A blimp drone's battery slides in from the side of its equipment box and must sit tight in flight. Datum: the floor's top, under the pack's middle line; x toward the door, in mm.

- Pack: 184 × 43 × 71 high, 1.15 kg, lying from x −90 to 94. Its size varies by about 1 mm, which a 1.5 mm foam tape takes up.
- Door: its inner face lies at x 102.35, held by M3 thumb screws at y ±26.75, z 27, undone at each charge.
- Floor: 3.4 holes at (97.35, ±26.75) and (−94.5, 0).
- Deck at z 80: 4.4 holes above the first two.
- Foam pads, 10 thick, under the deck and inside the door: they fill the 9 above the pack and the 8.35 before the door, and press on it.
- Neighbours: 24.9 from the middle line; beside the door, 31.5.
- Load: a 2 g knock, 23 N in any direction.
- 24 a year.

A low fence is enough to hold a pack that the deck's foam pads press down from above, so the walls are 1.6 mm thick and 24 mm high. They leave 1 mm round the pack for the foam tape. The end toward the door stays open.

There two jambs, 10 × 8.5 mm, rise from floor to deck. A floor screw holds each at the foot, and a 4 mm peg enters the deck at the top. So when the pack knocks against the door, the jamb is held at both ends and does not bend like a free post. Brass inserts in the jambs take the thumb screws, because a thread cut in plastic would wear out with every charge. A boss behind the closed end takes the third floor screw.

It is printed upright in ASA, in one piece. The mouth's inner edges are chamfered 0.8 mm to lead the pack in.

The part in CadQuery (millimetres):

```python
"""Pack cradle. A fence round a main pack, open to port between two jambs that reach from floor to deck. The origin is on the floor, under the pack's middle line."""

import cadquery as cq

GLUE = 0.15
PEG_D = 4
PILOT = 2.3
M3_INSERT = (4, 6)  # hole and length, for the door's screws, which are undone at each charge
TUB_W = 208
TUB_H = 83
TUB_WALL = 1.5
TUB_FLOOR = 3
TUB_INSIDE = TUB_W / 2 - TUB_WALL - GLUE
DECK = 2
CRADLE_WALL, CRADLE_PLAY, CRADLE_HIGH, CRADLE_BOSS = 1.6, 1, 24, 7
PACK = (184, 43, 71)
PACK_AT = (2, 80)
JAMB = (10, 8.5)
DOOR_SCREW = 30
JAMB_AT = TUB_INSIDE - JAMB[0] / 2, (PACK[1] + JAMB[1]) / 2 + CRADLE_PLAY
POST_LONG = TUB_H - TUB_FLOOR
CRADLE_END = PACK_AT[0] - PACK[0] / 2 - CRADLE_PLAY

room, length = PACK[1] + 2 * CRADLE_PLAY, TUB_INSIDE - CRADLE_END
jambs, boss = [(JAMB_AT[0], side * JAMB_AT[1]) for side in (-1, 1)], (CRADLE_END - CRADLE_BOSS / 2, 0)

floor = cq.Workplane("XY")
cradle = (
    floor.center(CRADLE_END + (length - CRADLE_WALL) / 2, 0)
    .rect(length + CRADLE_WALL, room + 2 * CRADLE_WALL)
    .extrude(CRADLE_HIGH)
    .union(floor.center(*boss).rect(CRADLE_BOSS, CRADLE_BOSS + 2).extrude(CRADLE_HIGH))
    .cut(floor.center(CRADLE_END + length / 2, 0).rect(length, room).extrude(CRADLE_HIGH))
    .union(floor.pushPoints(jambs).rect(*JAMB).extrude(POST_LONG - 0.2))
    .union(floor.pushPoints(jambs).circle(PEG_D / 2).extrude(POST_LONG + DECK - 0.2))
)
cradle = (
    cradle.faces(">X")
    .edges("|Z")
    .filter(lambda e: abs(abs(e.Center().y) - room / 2) < 0.01)
    .chamfer(0.8)
)
cradle = cradle.cut(floor.pushPoints([*jambs, boss]).circle(PILOT / 2).extrude(9))
cradle = cradle.cut(
    cq.Workplane("YZ", origin=(TUB_INSIDE, 0, 0))
    .pushPoints([(y, DOOR_SCREW - TUB_FLOOR) for _, y in jambs])
    .circle(M3_INSERT[0] / 2)
    .extrude(-JAMB[0])
)

result = cradle
```
